- Keeps a wrist sensor off the patient's skin, on a worn arm support.
- Datum: the face of a round hub, 42 mm across; angles run from the direction of the fingers toward the back of the hand.
- Sensor on that face: 22 mm across and 4 mm thick, with a fixing ear reaching 18.5 mm from the centre at 90°. The shaft's tip stands 5 mm off the face.
- Two leads of 3.2 mm leave at 180°.
- Three M3 countersunk screws at 16.5 mm radius, at 30°, 130° and 225°, pass through cover and hub.
- Padded skin may come within 8 mm of the hub's face.
- Light pressing and rubbing.
- Ten a year.

There are 8 mm between hub and skin, and the shaft's tip takes 5. The cover is 7 mm deep with a 1.4 mm floor, so the tip has 0.6 mm of air and the skin side keeps 1 mm.

It is a shallow cup, 45 mm across, with a 2 mm wall that leaves 41 mm inside for the sensor's ear. The outer edge is rounded at 2.5 mm, because it is what the skin meets. The screws sit in solid posts 10 mm across that reach down to the hub, so tightening them can't bend the thin floor, and their heads are sunk. A notch 9 mm wide lets both leads out side by side.

Posts, thin floor and notch in one small piece suit nylon powder printing, which needs no tool for ten a year.

The part in CadQuery (millimetres):

```python
"""Sensor cover. It shields the wrist's potentiometer from the skin; z = 0 lies on the hub, and the skin is toward -z."""

import math
import cadquery as cq

CLEAR = {2.5: 2.9, 3: 3.4, 4: 4.5, 5: 5.5, 6: 6.6}
YOKE_R = 21
HUB_SCREWS_R = 16.5
HUB_SCREW_ANGLES = (30, 130, 225)
COVER_T = 7


def polar(r, angle):
    return r * math.cos(math.radians(angle)), r * math.sin(math.radians(angle))


def hub_screws():
    return [polar(HUB_SCREWS_R, a) for a in HUB_SCREW_ANGLES]


r = YOKE_R + 1.5
part = (
    cq.Workplane("XZ")
    .moveTo(0, -COVER_T)
    .lineTo(r - 2.5, -COVER_T)
    .tangentArcPoint((r, 2.5 - COVER_T), relative=False)
    .lineTo(r, 0)
    .lineTo(r - 2, 0)
    .lineTo(r - 2, 1.4 - COVER_T)
    .lineTo(0, 1.4 - COVER_T)
    .close()
    .revolve(360, (0, 0), (0, 1))
)
part = part.union(cq.Workplane("XY").pushPoints(hub_screws()).circle(5).extrude(1 - COVER_T))

# The YX plane faces the skin; its local axes are y and x.
part = (
    part.copyWorkplane(cq.Workplane("YX", origin=(0, 0, -COVER_T)))
    .pushPoints([(y, x) for x, y in hub_screws()])
    .cskHole(CLEAR[3], 6.7, 90)
)
part = part.cut(cq.Workplane("XY").box(8, 9, 9).translate((-r, 0, 0)))

result = part
```
